In a robot's wrist, this part joins a reducer to the next joint, which is smaller. Heights run from the face that meets that joint. It enters a recess of Ø71, 5.5 mm deep, where ten M3 hexagon bolts with Ø6 washers already stand on Ø61, the first at 18°; they must be tightened from outside, through a gap between 5.5 and 10 mm. A radial M2 screw at 80.5°, 2 mm up, fixes the angle; angles run anticlockwise, seen from the reducer. The reducer's output face, Ø60 with a 43 mm bore, lies at 17 mm. It has sixteen M3 holes on Ø54: twenty even places with every fifth left out. They are clear for the first 6.5 mm, and threaded behind that. A Ø33 hub, 2 mm thick, lies from 12 to 14 mm on four M2 screws on Ø28. A 16 × 22 × 3 lip seal ends at 18.5 mm and keeps in the grease. Brake stops reach 91 N m, and the payload adds about 20 N m of tilt. Yearly quantity: 1,500.

The bolts' washers reach in to radius 27.5, and the reducer's face out to 30, so the bolts can't stand beside the reducer. I carry them ahead of it, on a neck.

The front plate is Ø70.92 and 5.5 mm thick, with ten keyholes: the heads pass through 7 mm eyes, and a 13° twist seats them. Behind it, a slot 4.5 mm high runs in to a neck of Ø50.5 for the spanner, with R1.5 at its roots. A Ø63 boss meets the reducer, and a Ø42.9 pilot centres it.

Only eight of the sixteen threads are used. Their screws sit 13.2 mm deep in counterbores that run into the sides of the eyes, where no bolt seats. In grade 12.9 they hold 8 × 3.8 kN × 0.15 × 27 mm = 123 N m, and the ten bolts about 100, both over 91.

The thin tongues between the keyholes call for 7075. The part is turned, milled and anodised.

CAD program (build123d, mm):

```python
"""Output flange 17B."""

import math
from dataclasses import dataclass
from types import SimpleNamespace as Sizes
from build123d import *

WRIST_OFFSET = 127.8
PITCH = {2: 0.4, 2.5: 0.45, 3: 0.5, 4: 0.7, 5: 0.8, 6: 1}  # ISO metric coarse
CLEAR = {2: 2.4, 2.5: 2.9, 3: 3.4, 4: 4.5, 5: 5.5, 6: 6.6, 10: 11}
COUNTERBORE = {3: 6, 4: 8, 5: 10}
PILOT_PLAY = 0.08
EDGE, SPOT_FACE = 0.4, 0.3  # lead-in chamfer; the flat under a locating screw
COUPLING_17 = Sizes(name=17, d=85, flange=80, t=5.5, bolt=4, length=14, count=10, r=34.5, eye=8.7, twist=16, gap=5, lock=2, lock_length=6, lock_angle=81.5, seat=84, stretch=2.4, rib=1.6)
COUPLING_14 = Sizes(name=14, d=75, flange=71, t=5.5, bolt=3, length=12, count=10, r=30.5, eye=7, twist=13, gap=4.5, lock=2, lock_length=6, lock_angle=80.5, seat=74, stretch=2.2, rib=1.6)
COUPLING_WRIST = Sizes(**{**vars(COUPLING_17), "bolt": 3, "length": 12, "count": 12, "r": 35, "eye": 7, "twist": 11, "lock_angle": 97})
LAND = 1.5  # under each edge of the rubber band that covers the spanner's slot
NECK_RADIUS = 1.5  # at the bottom of a spanner's slot
SMALL = Sizes(
    name="small", bearing=(17, 26, 5), bearing_name="6803", seal=(16, 24, 4), front_seal=(16, 22, 3), cam_seat=15, shaft_bore=13, shoulder=19.6, web=1.5, plate=5, screw=3,
    tube=12, tube_bore=8, tube_bearing=(10, 19, 5), tube_bearing_name="6800", tube_hub=33, tube_hub_t=2, tube_screw=2, tube_screw_r=14, tube_screw_length=5,
    small_screw=2, hub=33, hub_t=1.8, hub_pilot=27, flats=24.5, brake_r=10.8, brake_screw_length=8, star_t=1.5, star_root=18, star_tip=24.8, tooth=5, washer_t=0.5, spring_t=1.2, clamp_t=3,
    pin=3, pin_r=23.5, solenoid=12, solenoid_hex=14, ring_t=3, stud=4.75, reader_r=12.5, spacer_r=28.5, bridge_t=4.5, disc=65, spacer=12, grommet=6.5,
    pillar=7, pillar_length=16, pillar_spigot=5, pillar_r=29, pillar_angle=44, pillar_screw=2.5, pillar_screw_length=25,
    notches=[(0, 32, 12), (100, 33, 12), (245, 31, 9), (60, 30, 8), (180, 30, 8), (300, 30, 8)],
    wall=2, rib=3, corner=1.5)
SMALL.sockets = {"J1": (13, -6, 0), "J2": (20, 180, 0), "J3": (18.5, 30, -24), "J4": (17, 147, -33), "J5": (13, 245, 245), "J6": (19, 83, 100), "J7": (19, 117, 100), "J8": (22, 212, 282)}
HUB_LIFT = 1
LINING = 0.5
WAVE_WASHER = 0.7
READER = Sizes(length=10, width=18, board=1.2, height=3.5, hole_x=7, hole_y=6.5, gap=0.5)
SEAM_LAND = 2
SEAM_PLUG = Sizes(wall=1.5, length=4.5, shoulder=83)  # a fixed ring round this part, pressed into the reducer's housing
CAP_NOTCH = 4
FLANGE_PILOT = 1.5
FLANGE_WALL = 1.5  # outside the counterbores of a necked flange
GEAR_EFFICIENCY = 0.7  # sealed, and at speed


def hub_length(k):
    return k.hub_t + 2 * LINING + k.star_t + k.washer_t + k.spring_t


def module(**given):
    """A joint size, with the heights that follow from its stack."""
    s = Sizes(**given)
    k = s.deck
    s.ratio = s.reduction + 1  # the flexspline is held
    s.rated = min(s.gear_limit, math.floor(s.torque * s.ratio * GEAR_EFFICIENCY))
    s.kind = given.get("kind", s.name)  # names the pieces that a variant doesn't share with its size
    s.output = given.get("output", s.coupling)  # coupling is the side port's
    s.necked = given.get("necked", False)  # the output's bolts stand ahead of the circular spline, not round it
    s.ahead = s.output.t + s.output.gap if s.necked else 0
    s.clock, s.port_z = given.get("clock", 0), given.get("port_z", 0)  # the circular spline's turn on its flange; the side port's height
    s.channel_end = given.get("channel_end", s.coupling.r - 1.4 * s.coupling.bolt)
    s.face = -s.out - s.output.t  # the output flange's face
    s.spigot = 0 if s.necked else s.out - s.output.gap - s.low  # under the seam ring
    s.spline_z = s.face + s.flange_t
    s.roller_z = s.spline_z + s.spline_t
    s.brim_z = s.roller_z + s.roller_t
    s.adapter_z = s.brim_z + s.brim_t
    s.seat_z = s.adapter_z + s.adapter_t  # the housing's shoulder
    s.cam_z, s.cam_t = s.spline_z + FLANGE_PILOT + 1, s.spline_t + 1
    s.iron_z = s.seat_z + 1.5 + s.winding
    s.top_z = s.deck_z + k.plate  # the top of the rear plate
    s.rear_bearing_z = s.top_z - k.web - WAVE_WASHER - k.bearing[2]
    s.star_z = s.top_z + HUB_LIFT + k.hub_t + LINING
    s.clamp_z = s.top_z + HUB_LIFT + hub_length(k)
    s.bridge_z = s.top_z + k.pillar_length
    s.board_z = s.bridge_z + k.bridge_t + k.spacer
    s.tube_z = s.face + s.ahead + k.tube_screw
    s.tube_length = s.bridge_z + k.bridge_t + READER.height + READER.gap + 3.5 - s.tube_z
    s.post = s.cap_top - CAP_NOTCH - k.wall - s.top_z
    s.brim_ring = s.spline + 5  # the O-ring between flexspline and adapter plate
    s.throat = s.stator - 3  # the bore behind the stator's shoulder, which centres the rear plate
    s.port = Plane((s.side - s.coupling.t, 0, s.port_z), (0, 0, 1), (1, 0, 0))
    return s


SIZE_17 = module(name=17, coupling=COUPLING_17, output=COUPLING_WRIST, deck=SMALL, barrel=90, collar=87.5, neck=82.2, low=53, out=62.5, side=56.5, rim=36, cap_top=66, cap_edge=3, facet=27, brow=36, blend=3.5,
                 gear=80, gear_circle=74, gear_screw=3, gear_count=12, gear_length=30, spline=60, spline_circle=54, spline_count=20, spline_length=16, teeth=43, o_ring=44.5, flange_t=7, spline_t=6.5, roller_t=17, brim_t=3, adapter_t=4,
                 stator=68, stator_bore=42, stack=18, winding=5.5, rotor_bore=27, lead_r=29, deck_z=5, room=81, post_r=36, plate_screw_r=37, well=22, channel=14, shim=0.2,
                 reduction=100, gear_limit=51, torque=0.7, rpm=3000)
SIZE_14 = module(name=14, coupling=COUPLING_14, deck=SMALL, barrel=78, collar=76, neck=72.2, low=44.5, out=53.5, side=49, rim=33, cap_top=63, cap_edge=3, facet=23, brow=30, blend=3,
                 gear=70, gear_circle=64, gear_screw=3, gear_count=8, gear_length=25, spline=50, spline_circle=44, spline_count=8, spline_length=16, teeth=36, o_ring=37.5, flange_t=6.5, spline_t=6, roller_t=15, brim_t=2.5, adapter_t=3.5,
                 stator=50, stator_bore=30, stack=14, winding=4.5, rotor_bore=22, lead_r=21, deck_z=2, room=68.5, post_r=30, plate_screw_r=30, well=19, channel=12, shim=0.2,
                 reduction=100, gear_limit=14, torque=0.3, rpm=4000)


def wrist_variant(s, small):
    """Size s between a joint of its own size and a small one, with the small one's output coupling and distance from side port to seam."""
    c = small.coupling
    out = s.out + c.t + c.gap
    low = out - c.gap - SEAM_LAND - SEAM_PLUG.wall
    return vars(s) | dict(coupling=s.output, output=c, necked=True, out=out, low=low, brow=s.brow + low - s.low, flange_t=s.flange_t + c.t + c.gap, side=WRIST_OFFSET - s.out, port_z=small.out - out)


SIZE_17B = module(**wrist_variant(SIZE_17, SIZE_14) | dict(kind="17B", clock=29, blend=2.5, well=16, channel=11, channel_end=37.5, torque=0.5, rpm=4000))
DOWN = (Align.CENTER, Align.CENTER, Align.MAX)


def polar(r, degrees):
    return r * math.cos(math.radians(degrees)), r * math.sin(math.radians(degrees))


def circle_of(r, count, start=None):
    """Evenly spaced points; they straddle the x axis unless a start angle is given."""
    return [polar(r, (180 / count if start is None else start) + n * 360 / count) for n in range(count)]


def below(z):
    return Plane((0, 0, z), (1, 0, 0), (0, 0, -1))


def outline(*corners):
    """A half section as (radius, z) points, from corners (diameter, z) or (diameter, z, chamfer)."""
    points, spots = [], [Vector(c[0] / 2, c[1]) for c in corners]
    for n, (corner, here) in enumerate(zip(corners, spots)):
        beside = (spots[n - 1], spots[(n + 1) % len(spots)])
        points += [here + (p - here).normalized() * corner[2] for p in beside] if len(corner) > 2 else [here]
    return [(p.X, p.Y) for p in points]


def revolved(points, mode=Mode.ADD, coves=None):
    """Revolves a half section about z. coves: {index of a point: radius of the arc that ends there}."""
    with BuildSketch(Plane.XZ) as half:
        with BuildLine():
            for n, point in enumerate(points):
                if coves and n in coves:
                    RadiusArc(points[n - 1], point, coves[n])
                else:
                    Line(points[n - 1], point)
        make_face()
    revolve(half.sketch, Axis.Z, mode=mode)


@dataclass
class Holes:
    """Like holes that start on a plane and run against its normal."""

    plane: Plane
    spots: list
    d: float
    depth: float
    pitch: float = 0  # tapped
    blind: bool = False
    reamed: bool = False
    counterbore: tuple = ()  # diameter, depth
    countersink: float = 0

    @property
    def drilled(self):
        return self.depth + (1.7 * self.pitch + self.reamed if self.blind else 0)


def tapped(plane, spots, d, grip):
    """Blind threads for screws that go in by grip."""
    return Holes(plane, spots, d, round(grip + 1.7 * PITCH[d], 1), PITCH[d], blind=True)


def drill(*sets):
    for h in sets:
        with Locations(*[h.plane.location * Pos(x, y) for x, y in h.spots]):
            Cylinder(h.d / 2, h.depth, align=DOWN, mode=Mode.SUBTRACT)
            if h.drilled > h.depth:
                Cylinder((h.d - (h.pitch or 0.2)) / 2, h.drilled, align=DOWN, mode=Mode.SUBTRACT)
            if h.counterbore:
                Cylinder(h.counterbore[0] / 2, h.counterbore[1], align=DOWN, mode=Mode.SUBTRACT)
            if h.countersink:
                Cone(0, h.countersink / 2, h.countersink / 2, align=DOWN, mode=Mode.SUBTRACT)


def radial(c, d):
    """The plane on which a coupling's locating screw meets the diameter d."""
    return Plane((*polar(d / 2, c.lock_angle), (c.t - LAND) / 2), (0, 0, 1), polar(1, c.lock_angle))


def lock_thread(c):
    return tapped(radial(c, c.flange), [(0, 0)], c.lock, c.lock_length + SPOT_FACE - (c.d - c.flange) / 2)


def keyholes(c):
    with BuildSketch() as keyhole:
        SlotArc(Edge.make_circle(c.r, start_angle=0, end_angle=c.twist), CLEAR[c.bolt])
        with Locations(polar(c.r, c.twist)):
            Circle(c.eye / 2)
    with BuildSketch() as pattern:
        with PolarLocations(0, c.count, 180 / c.count):
            add(keyhole.sketch)
    extrude(pattern.sketch, c.t, dir=(0, 0, 1), mode=Mode.SUBTRACT)


def flange_outline(s):
    """The recess in its face centres the tube hub; the seat in its back takes the front seal."""
    c, k, top = s.output, s.deck, s.flange_t + FLANGE_PILOT
    d, sunk, (_, seal, width) = c.flange - PILOT_PLAY, s.ahead + k.tube_screw + k.tube_hub_t, k.front_seal
    boss = s.spline + 2 * FLANGE_WALL * s.necked
    slot = [*slot_floor(c), (boss, s.ahead)] if s.necked else [(boss, c.t)]
    return outline((k.tube_hub, 0, EDGE), (d, 0, EDGE), (d, c.t, EDGE), *slot, (boss, s.flange_t, EDGE), (s.teeth - PILOT_PLAY, s.flange_t),
                   (s.teeth - PILOT_PLAY, top, EDGE), (seal, top, EDGE), (seal, top - width), (seal - 3, top - width), (seal - 3, sunk, 0.2), (k.tube_hub, sunk))


def spline_spots(s):
    """The reducer's output screws; of twenty places every fifth is left out."""
    return [p for n, p in enumerate(circle_of(s.spline_circle / 2, s.spline_count)) if s.spline_count < 20 or n % 5 != 2]


def flange_spots(s):
    """As seen on the flange's face. A necked flange takes a screw at every other place, where it passes beside a keyhole's eye."""
    r, count = s.spline_circle / 2, s.spline_count
    pairs = list(zip(circle_of(r, count), circle_of(r, count, 180 / count - s.clock)))
    return [clocked for place, clocked in (pairs[1::2] if s.necked else pairs) if place in spline_spots(s)]


def flange_holes(s):
    k, sunk, back = s.deck, s.ahead + s.deck.tube_screw + s.deck.tube_hub_t, s.flange_t + FLANGE_PILOT
    return [Holes(below(0), flange_spots(s), CLEAR[s.gear_screw], s.flange_t, counterbore=(COUNTERBORE[s.gear_screw], s.ahead + s.gear_screw + 0.2)),
            Holes(below(sunk), circle_of(k.tube_screw_r, 4), k.tube_screw, back - sunk, PITCH[k.tube_screw])]


def neck_diameter(c):
    return 2 * (c.r - NECK_RADIUS) - c.eye - 0.5


def slot_floor(c):
    return [(neck_diameter(c), z, NECK_RADIUS) for z in (c.t, c.t + c.gap)]


def neck_coves(c, points):
    """Rounds the two corners at the bottom of the spanner's slot."""
    first = next(n for n, (r, _) in enumerate(points) if math.isclose(2 * r, neck_diameter(c)))
    return {first: NECK_RADIUS, first + 2: NECK_RADIUS}


s = SIZE_17B

points = flange_outline(s)
with BuildPart() as part:
    revolved(points, coves=neck_coves(s.output, points) if s.necked else None)
    keyholes(s.output)
    drill(*flange_holes(s), lock_thread(s.output))

result = part.part
```
